- This is the round body of a 500 kW alternator. It holds the stator core and joins the two end rings.
- Datum: shaft axis. x counts from the engine's housing face and is negative toward the free end.
- The end rings' inner faces lie at x −1095 and −195. Their bolt holes start at 740 mm diameter, so stay inside that.
- The core is 664 mm across, from x −800 to −300. It carries six lengthwise bars, x −830 to −270, at 30°, 90°, 150° and so on from the top. Their outer corners lie on a 700 mm circle. Cooling air passes between core and shell.
- Six leads, 26 mm thick, leave upward at x −970, −900 and −830, y ±60. A collar of 3 mm sheet is welded to the body round their opening. Outside it measures 220 mm along the shaft and 280 mm across, with its middle at x −900.
- Feet join both flanks, and a lifting lug stands on top at x −560.
- Peak torque of 2987 N m runs from the core to the ring at x −195.
- 400 a year.

The body has to hold the core's bars, leave an air duct and let six leads out. A plain tube does all three, so I cut S235 plate flat, roll it and close it with one weld.

- The bore is 700 mm, to meet the bars. That leaves a duct 18 mm deep round the core.
- A closed tube would have no play over the bars, and rolled plate is never quite round. So the shell goes over the core with its seam still open by 6 mm, which gives 6 / π = 1.9 mm on the diameter. Clamps then draw it onto the bars, and the seam is welded there, before the core is wound.
- The wall is 8 mm. Torque shears it by 2,987,000 / (2π × 354² × 8) = 0.5 MPa, and even ten times that torque would be harmless.
- The tube is 900 mm long and fills the space between the rings.
- The lead opening is 196 mm along the shaft and 256 mm across. It leaves 15 mm beside the leads lengthwise and over 50 mm crosswise. It lies between the two upper bars and behind the core, while the torque leaves at the other end.
- The opening is cut in the flat plate, so its edges along the shaft point at the axis after rolling.
- The seam runs along the underside, clear of opening, lug, feet and bars.

The part in FreeCAD (millimetres):

```python
"""Alternator shell."""

import math

import FreeCAD as App
import Part
from FreeCAD import Vector


def about(middle, size):
    return middle - size / 2, middle + size / 2


def row(middle, pitch, count):
    return [middle + pitch * (i - (count - 1) / 2) for i in range(count)]


X = Vector(1, 0, 0)
CRANK_X = 2010
DRIVE_FACE, FREE_FACE, FRAME_D, FRAME_T = -170, -1120, 716, 8
RING_T = 25
FRAME_X = (FREE_FACE + RING_T, DRIVE_FACE - RING_T)
POLE_PITCH = 70
BREAKER_X = 1110
LEAD_X = row(BREAKER_X - CRANK_X, POLE_PITCH, 3)
COLLAR_X = about(LEAD_X[1], 220)
COLLAR_HALF = 140

start = Vector(FRAME_X[0], 0, 0)
length = FRAME_X[1] - FRAME_X[0]
shell = Part.makeCylinder(FRAME_D / 2, length, start, X)
shell = shell.cut(Part.makeCylinder(FRAME_D / 2 - FRAME_T, length, start, X))

reach = (COLLAR_HALF - 12) / math.sqrt((FRAME_D / 2) ** 2 - (COLLAR_HALF - 12) ** 2)
x0, x1 = COLLAR_X[0] + 12, COLLAR_X[1] - 12
wedge = Part.Face(Part.makePolygon([
    Vector(x0, 0, 0),
    Vector(x0, reach * FRAME_D, FRAME_D),
    Vector(x0, -reach * FRAME_D, FRAME_D),
    Vector(x0, 0, 0),
])).extrude(X * (x1 - x0))

result = shell.cut(wedge)
Part.show(result)
```
